In a prosthetic hand, a motor turns a stainless M4 x 0.7 screw, and this part turns that into a pull or push on a link that bends a finger or the thumb. Datum: the link pin's axis; the screw comes from behind.

- Housing: a greased 8 mm bore in aluminium, in which the part slides 11.3 mm without turning.
- Key screw in the housing: its 2 mm dog point reaches in to 3.2 mm from the axis. Over the travel it moves from 15.8 to 4.5 mm behind the datum. It should also end the travel.
- Lead screw: its tip moves from 13.9 to 2.6 mm behind the datum.
- Link: 3 mm thick, 2.3 mm eye radius, on a 2.5 mm pin.
- Load: 240 N driving over the whole travel, 490 N held with the screw fully in, and in the thumb 420 N with its tip 10.3 mm behind the datum.
- 750 a year.

A stainless screw wants a bronze nut, and bronze also slides well in the greased bore. The part is round, so I turn it from phosphor bronze and mill the slots.

The outside is 7.95 mm. The length of 20.8 mm comes from the screw: at full reach only about 4 mm of thread is engaged, some 5.5 turns. With 4.3 mm² per turn, 240 N gives 10 MPa there. The 490 N comes when 15 mm is engaged, and the thumb's 420 N when 7.5 mm is, which gives 9 MPa.

In front, a 3.3 mm slot takes the link between two cheeks, with a reamed cross hole in which the pin is a press fit. The slot's floor lies 2.6 mm behind the pin, which clears the link's eye and just meets the screw's tip at full travel.

A closed groove, 2.05 mm wide and about 1 mm deep, runs along the top. It keeps the nut from turning, and its ends limit the stroke. Nearly 1 mm of bronze remains between groove and thread.

CAD program (FreeCAD, mm):

```python
"""Drive nut."""

import math
import FreeCAD as App
import Part
from FreeCAD import Vector

NUT_PIN_D = 2.5
PLAY = 0.05
PRESS = 0.02
CRANK = 8
LINK = 11.5
CLEVIS_W = 3.3
DRIVE_Y = -7
SCREW_D = 4
NUT_D, NUT_X, CLEVIS_X, KEY_X, KEY_FLOOR = 8, (-18.2, 2.6), -2.6, -21.6, 2.95
DOG = (2, 0.9)
DRIVE_PIN = (CRANK / math.sqrt(2), -CRANK / math.sqrt(2))
LINK_ANGLE = math.degrees(math.asin((DRIVE_PIN[1] - DRIVE_Y) / LINK))
NUT_PIN_X, STROKE = DRIVE_PIN[0] - LINK * math.cos(math.radians(LINK_ANGLE)), 2 * DRIVE_PIN[0]
KEYWAY = (KEY_X - NUT_PIN_X, KEY_X - NUT_PIN_X + STROKE)


def brick(xs, ys, zs):
    return Part.makeBox(xs[1] - xs[0], ys[1] - ys[0], zs[1] - zs[0], Vector(xs[0], ys[0], zs[0]))


def turned(*steps):
    """A body of revolution about z through (diameter, z)."""
    points = [Vector(d / 2, 0, z) for d, z in steps]
    profile = Part.Face(Part.makePolygon(points + points[:1]))
    return profile.revolve(Vector(0, 0, 0), Vector(0, 0, 1), 360)


def keyway(zs, width, floor, depth):
    """A round-ended slot along z, from floor outwards along y."""
    r = width / 2
    a, b = Vector(r, floor, zs[0]), Vector(r, floor, zs[1])
    c, d = Vector(-r, floor, zs[1]), Vector(-r, floor, zs[0])
    wire = Part.Wire([
        Part.LineSegment(a, b).toShape(),
        Part.Arc(b, Vector(0, floor, zs[1] + r), c).toShape(),
        Part.LineSegment(c, d).toShape(),
        Part.Arc(d, Vector(0, floor, zs[0] - r), a).toShape(),
    ])
    return Part.Face(wire).extrude(Vector(0, depth, 0))


BACK = Vector(-1, 0, 0)
ALL = (-70, 70)
NUT_THREAD_END = CLEVIS_X + 0.5

d, (back, nose) = NUT_D - PLAY, NUT_X

# The clevis slot is as wide as the core bore and opens the thread at the nose
nut = turned((SCREW_D, back), (d - 0.6, back), (d, back + 0.3), (d, nose - 0.5), (d - 1, nose), (0, nose), (0, NUT_THREAD_END), (SCREW_D, NUT_THREAD_END))
nut = nut.cut(brick((-CLEVIS_W / 2, CLEVIS_W / 2), ALL, (CLEVIS_X, 5)))
nut = nut.cut(keyway(KEYWAY, DOG[0] + PLAY, KEY_FLOOR, 2))
nut = nut.cut(Part.makeCylinder((NUT_PIN_D - PRESS) / 2, NUT_D, Vector(NUT_D / 2, 0, 0), BACK))

result = nut.removeSplitter()
Part.show(result)
```
